To change a cutter on a router spindle, the operator turns this nut with a spanner and up to 80 N·m; it pushes an ER20 collet into the shaft's cone, and must pull it out again when loosened. From the collet's front face, a flank at 30° to the axis rises to a 21 mm head at 4.8 mm, followed by a groove 17.4 mm across and 2.8 mm wide; the shaft's M25×1.5 thread begins at 11.2 mm and is 13.5 mm long, its spanner flats begin at 26.7 mm, and the nut moves 4.4 mm towards them as the collet closes. It runs at up to 21,000 rpm in wood dust, eight hours a day, on a rotor that may have about 3 g·mm of unbalance in all, and 1,500 are wanted a year.

Hardened 42CrMo4 stands up to the spanner and to the collet rubbing on the seat. The nut is turned, its hexagon and lip are milled, and the 30° seat is ground after hardening.

A lip 1.4 mm thick sits in the collet's groove. Its 20.6 mm opening squeezes the 21 mm head by 0.4 mm, so the collet clicks in. The opening is 1 mm off centre, so on one side the lip reaches 10.5 − 9.3 = 1.2 mm behind the head and draws the collet out. That offset alone makes 333 mm² × 1.4 mm × 1 mm × 0.00785 g/mm³ = 3.7 g·mm of unbalance, more than the whole rotor may have. Two dimples drilled over the heavy side remove it.

The hexagon is 30 mm across flats and 12 mm long. At 19.5 mm overall, the nut stays 26.7 − 4.4 − 19.5 = 2.8 mm clear of the shaft's flats when closed. A 3 mm relief ends the thread.

The model, in CadQuery:

```python
"""Collet nut."""

from math import cos, radians, tan
import cadquery as cq

EDGE = 0.5
STEEP_POINT = 118
ER_SEAT_ANGLE = 30
ER_THREAD = 25
COLLET_D = 21
COLLET_HEAD_L = 4.8
NUT_D, NUT_L, NUT_FLATS, NUT_HEX_L, NUT_EDGE = 34, 19.5, 30, 12, 1
NUT_FACE_D, NUT_BEVEL_L = 28, 1.7
NUT_ROOM_D, NUT_RELIEF_D, NUT_RELIEF_W = 23.4, 25.4, 3
NUT_SEAT_L, LIP_Z, LIP_END_Z = 3.9, 5.1, 6.5
LIP_D, LIP_OFFSET, LIP_LEAD_L = 20.6, 1, 0.5  # the collet's head springs shut by 0.4 to pass
DIMPLE_Z, DIMPLE_DEPTH, DIMPLES = 15, 0.9, ((0, 4.5), (50, 3.3))  # angle, diameter
LIP_ANGLE = 16  # the lip's heavy side lies under the dimples
SEAT_TAPER = 2 * tan(radians(ER_SEAT_ANGLE))
COLLET_FACE_D = COLLET_D - SEAT_TAPER * COLLET_HEAD_L
NUT_SEAT = [(COLLET_FACE_D + SEAT_TAPER * z, z) for z in (EDGE, NUT_SEAT_L)]


def turned(*corners):
    """Solid turned about Z, through (diameter, z) corners and closed along the axis."""
    points = [(0, corners[0][1]), *[(d / 2, z) for d, z in corners], (0, corners[-1][1])]
    return cq.Workplane("XZ").polyline(points).close().revolve(360, (0, 0), (0, 1))


def dimple(angle, d):
    """Shallow drilling into the nut's side, with the drill's point."""
    tip = DIMPLE_DEPTH + d / 2 / tan(radians(STEEP_POINT / 2))
    return (
        cq.Workplane("XY", origin=(NUT_D / 2, 0, DIMPLE_Z))
        .polyline([(0, 0), (0, d / 2), (-DIMPLE_DEPTH, d / 2), (-tip, 0)])
        .close()
        .revolve(360, (0, 0), (1, 0))
        .rotate((0, 0, 0), (0, 0, 1), angle)
    )


nut = turned((NUT_FACE_D, 0), (NUT_D, NUT_BEVEL_L), (NUT_D, NUT_L)).edges(">Z").chamfer(NUT_EDGE)
nut = nut.cut(
    cq.Workplane("XY")
    .circle(NUT_D)
    .polygon(6, NUT_FLATS / cos(radians(30)))
    .extrude(NUT_HEX_L)
)
nut = nut.cut(turned((NUT_SEAT[0][0], 0), *NUT_SEAT, (NUT_ROOM_D, NUT_SEAT_L), (NUT_ROOM_D, LIP_Z)))
nut = nut.cut(
    turned(
        (NUT_RELIEF_D, LIP_END_Z),
        (NUT_RELIEF_D, LIP_END_Z + NUT_RELIEF_W),
        (ER_THREAD, LIP_END_Z + NUT_RELIEF_W),
        (ER_THREAD, NUT_L),
    )
)
nut = (  # eccentric lip that keeps the collet and draws it out
    nut.copyWorkplane(cq.Workplane("XY", origin=(0, 0, LIP_END_Z)))
    .polarArray(LIP_OFFSET, LIP_ANGLE + 180, 360, 1)
    .cskHole(LIP_D, LIP_D + SEAT_TAPER * LIP_LEAD_L, 2 * ER_SEAT_ANGLE, LIP_END_Z - LIP_Z)
)
for angle, d in DIMPLES:  # balancing dimples
    nut = nut.cut(dimple(angle, d))

result = nut
```
